The hub ties a sliding brake disc to a motor shaft. Distances run rearward from the rear bearing's inner ring, which it touches.

- Shaft: 9.98 mm, with a 3 × 3 × 10 mm key from 4.5 to 14.5, standing 1.2 mm out.
- Disc: at 5.8 to 7.8, with a hexagon hole 17.3 mm across flats. It slides on from the rear, floats endwise, and may turn no more than 5° in all.
- Around the hub: a spring, 17.2 mm inside, from 0 to 1.6; a fixed lip, 19 mm inside, to 3; brake plates, 24 mm inside; a magnet, 18 mm inside, from 12.8 to 25.8.
- A sensor rotor is clamped against the hub's rear end at 29.5.
- Torque 4.1 N m; 3,000 rpm.
- Dry, but may see condensation. 100 a year.

The disc has to pass over the rear half of the hub and then be driven, so a hexagon stands on a thinner sleeve. The sleeve is 15.5 mm across, which clears the spring by 0.85 mm and the magnet by 1.25 mm a side.

The hexagon is 17 mm across flats and runs from 4 to 11.5 mm, so the disc can float as its linings wear. I turn its corners to 19 mm first. With the 17.3 mm hole that gives 4.2° of play in all.

The key takes 4,100 / 5 = 820 N. On 7 mm of straight length and 1.2 mm of height that is about 98 MPa, which stainless 420 bears easily; it also won't rust to the disc. The broached keyway leaves about 1.2 mm of sleeve over its corners. The hub fills the full 29.5 mm, so the clamping force runs straight through it.

CAD program (FreeCAD, mm):

```python
"""Brake hub. z runs rearward along the axis; the face that touches the bearing's inner ring is at z = 94.5."""

import math
import FreeCAD as App
import Part
from FreeCAD import Vector

LEAD_IN = 0.5
EDGE = 0.3

REAR_BEARING = (10, 22, 6)
REAR_BEARING_AT = 88.5
BRAKE_HUB_AT = REAR_BEARING_AT + REAR_BEARING[2]
KEY = 3
KEYWAY_DEPTH = 1.4
HEX = 17
SLEEVE_D, HEX_AT, HEX_END = 15.5, 98.5, 106
RESOLVER_AT = 124
HEX_BLANK_D = 19


def turned(points):
    """The solid turned about z from a closed (radius, station) polygon."""
    corners = [Vector(r, 0, z) for r, z in points]
    profile = Part.Face(Part.makePolygon(corners + corners[:1]))
    return profile.revolve(Vector(0, 0, 0), Vector(0, 0, 1), 360)


def hexagon(across_flats, z):
    r = across_flats / math.sqrt(3)
    corners = [Vector(r * math.cos(math.radians(a)), r * math.sin(math.radians(a)), z) for a in range(0, 360, 60)]
    return Part.Face(Part.makePolygon(corners + corners[:1]))


sleeve_r = SLEEVE_D / 2
blank_r = HEX_BLANK_D / 2
bore_r = REAR_BEARING[0] / 2
length = RESOLVER_AT - BRAKE_HUB_AT

hub = turned([
    (0, BRAKE_HUB_AT),
    (sleeve_r - LEAD_IN, BRAKE_HUB_AT),
    (sleeve_r, BRAKE_HUB_AT + LEAD_IN),
    (sleeve_r, HEX_AT),
    (blank_r, HEX_AT),
    (blank_r, HEX_END - LEAD_IN),
    (blank_r - LEAD_IN, HEX_END),
    (sleeve_r, HEX_END),
    (sleeve_r, RESOLVER_AT - EDGE),
    (sleeve_r - EDGE, RESOLVER_AT),
    (0, RESOLVER_AT),
])
# Turn the seam to the middle of a flat, so that it splits no corner of the hexagon
hub.rotate(Vector(0, 0, 0), Vector(0, 0, 1), 30)

# The sleeve is thinner than the hexagon, so only the blank gets flats
hub = hub.common(hexagon(HEX, BRAKE_HUB_AT - 1).extrude(Vector(0, 0, length + 2)))

bore = turned([
    (0, BRAKE_HUB_AT),
    (bore_r + EDGE, BRAKE_HUB_AT),
    (bore_r, BRAKE_HUB_AT + EDGE),
    (bore_r, RESOLVER_AT - EDGE),
    (bore_r + EDGE, RESOLVER_AT),
    (0, RESOLVER_AT),
])
hub = hub.cut(bore)

keyway = Part.makeBox(bore_r + KEYWAY_DEPTH, KEY, length, Vector(0, -KEY / 2, BRAKE_HUB_AT))
hub = hub.cut(keyway)

result = hub.removeSplitter()
Part.show(result)
```
